- Roof and front of a hood over the valves and hoses at the top of an excavator attachment's cylinder.
- Datum: cylinder axis, x forward, z from the cylinder's pivots.
- To be covered: a valve up to x = 85, with screw heads up to z = 323 (its rear end, at x = 15, may stand out a little); two hose elbows up to z = 290; two 13 mm hoses that drop at x = 174, 18.5 mm either side of the middle; two solenoid coils out to x = 166, from z = 192 to 224.
- The hoses leave downward, and other fittings, centred at z = 164, must stay reachable.
- Two flat side plates, inner faces 78 mm apart, will be cut to this part's profile and joined to it.
- Knocks from branches and stones; rain and mud.
- 250 a year.

One strip of 3 mm S355, 78 mm wide, makes both roof and front. It fits between the side plates, so its edges can be welded along their whole length, and the three parts stiffen each other.

The roof lies at z = 331, its underside 5 mm above the valve's screw heads. From x = 122 it slopes down by 17 degrees, since nothing behind it is as tall there, and then turns down into the front at x = 187. The inside of the front passes the hoses by 3.5 mm. It ends at z = 172: the coils are covered, the hoses run out below, and the lower fittings stay free.

That makes two bends, both with 4.5 mm inside radius, so one tool does them. The blank is a plain rectangle with no holes, and the sides can carry the screws.

The model, in build123d:

```python
"""Hood strip. Roof and front of the hood, between its sides; it lies as on the cylinder."""

import math
from build123d import *

BLOCK_Y = 72
GUARD_T = 3
GUARD_REAR = 18
HOOD_FRONT = 187
HOOD_TOP = 331
HOOD_BEND = 4.5
HOOD_KINK, HOOD_BROW, HOOD_CHIN = 122, 311, 172


def belt(wheels):
    """The outline that runs anticlockwise round circles (x, y, radius); 0 is a corner, a negative radius a hollow."""
    runs = []
    for (x0, y0, r0), (x1, y1, r1) in zip(wheels, wheels[1:] + wheels[:1]):
        angle = math.atan2(y1 - y0, x1 - x0) - math.asin((r1 - r0) / math.hypot(x1 - x0, y1 - y0))
        out = Vector(math.sin(angle), -math.cos(angle))
        runs.append((Vector(x0, y0) + out * r0, Vector(x1, y1) + out * r1))
    edges = []
    for (a, b), (c, _) in zip(runs, runs[1:] + runs[:1]):
        edges.append(Edge.make_line(a, b))
        if (c - b).length > 1e-6:
            edges.append(Edge.make_tangent_arc(b, b - a, c))
    return Face(Wire(edges))


def outline(corners):
    """An anticlockwise polygon of corners (x, y, radius of the corner)."""
    wheels = []
    for before, (x, y, r), after in zip(corners[-1:] + corners[:-1], corners, corners[1:] + corners[:1]):
        a, b = (Vector(*before[:2]) - Vector(x, y)).normalized(), (Vector(*after[:2]) - Vector(x, y)).normalized()
        centre = Vector(x, y) + (a + b).normalized() * (r / math.sin(math.radians(a.get_angle(b)) / 2))
        wheels.append((centre.X, centre.Y, math.copysign(r, b.cross(a).Z)))
    return belt(wheels)


HOOD_SLOPE = math.degrees(math.atan2(HOOD_TOP - HOOD_BROW, HOOD_FRONT - HOOD_KINK))
HOOD_W = BLOCK_Y + 2 * GUARD_T

t, r = GUARD_T, HOOD_BEND
kink, brow = (t * math.tan(math.radians(a / 2)) for a in (HOOD_SLOPE, 90 - HOOD_SLOPE))
with BuildPart() as strip:
    with BuildSketch(Plane.XZ):
        add(outline([(HOOD_FRONT, HOOD_CHIN, 0), (HOOD_FRONT, HOOD_BROW, r + t), (HOOD_KINK, HOOD_TOP, r + t), (GUARD_REAR, HOOD_TOP, 0),
                     (GUARD_REAR, HOOD_TOP - t, 0), (HOOD_KINK - kink, HOOD_TOP - t, r), (HOOD_FRONT - t, HOOD_BROW - brow, r), (HOOD_FRONT - t, HOOD_CHIN, 0)]))
    extrude(amount=HOOD_W / 2, both=True)

result = strip.part
```
